A sorting robot tips items off a plastic tray. This part joins the tray to its two lifting arms and supports the tray's 3 mm floor, which would sag behind them.

Datum: tray centre, x forward, y sideways, z = 0 on top of the arms.
- The arms are 8 mm wide, run along y and stand at x = 59 and 122.
- M5 screws enter them at y = -62 and 22. Round each screw, a steel sleeve with an 8.04 mm spigot, 6 mm long, presses into this part.
- The floor's underside is at z = 8.
- A skirt under the tray leaves 180 mm from the centre fore and aft, and 140 mm to each side.
- Load: 50 N anywhere within 50 mm of the tray's centre. Support must reach at least 120 mm behind the centre.
- Indoors, dry, 2,000 a year.

The load lies behind both arms, so this is a cantilever that fills the 8 mm between arms and floor. I cut it from 8 mm 6061-T6 plate by laser, then drill and ream the four 8 mm sleeve holes, because a press fit needs a better bore than a laser leaves.

Two tines, 22 mm wide, cross the arms at the screw lines. Behind them they narrow to 12 mm, since the bending falls off toward the tail. One tine slants outward, and a crossbar joins both at x = -130, so the floor is carried on a frame 146 mm wide and not on two close strips.

The weakest section is through a sleeve hole at x = 59, where 14 mm of width is left. An item 50 mm aft and 50 mm aside puts 67 N on one tine: 67 x 109 / 149 mm3 = 49 MPa, far below the alloy's yield. Corners have a 4 mm radius.

The part in build123d (millimetres):

```python
"""Tray fork. Lies on both arms and carries the tray's floor"""

from build123d import *

ARM_X = (59, 122)
TRAY_SCREW_Y = (-62, 22)
TRAY_SPIGOT = (8, 6)
FORK_T = 8
FORK_CORNER = 4
FORK_OUTLINE = [(133, -73), (133, -51), (40, -51), (-118, -61), (-118, 61), (-50, 61), (42, 11), (133, 11), (133, 33), (46, 33),
                (-46, 73), (-130, 73), (-130, -73)]
TRAY_SCREWS = [(x, y) for x in ARM_X for y in TRAY_SCREW_Y]


def fork_blank():
    with BuildSketch() as blank:
        Polygon(*FORK_OUTLINE, align=None)
        fillet(blank.vertices(), FORK_CORNER)
    return blank.sketch


with BuildPart() as part:
    extrude(fork_blank(), amount=FORK_T, dir=(0, 0, 1))
    with Locations(*TRAY_SCREWS):
        Hole(TRAY_SPIGOT[0] / 2)

result = part.part
```
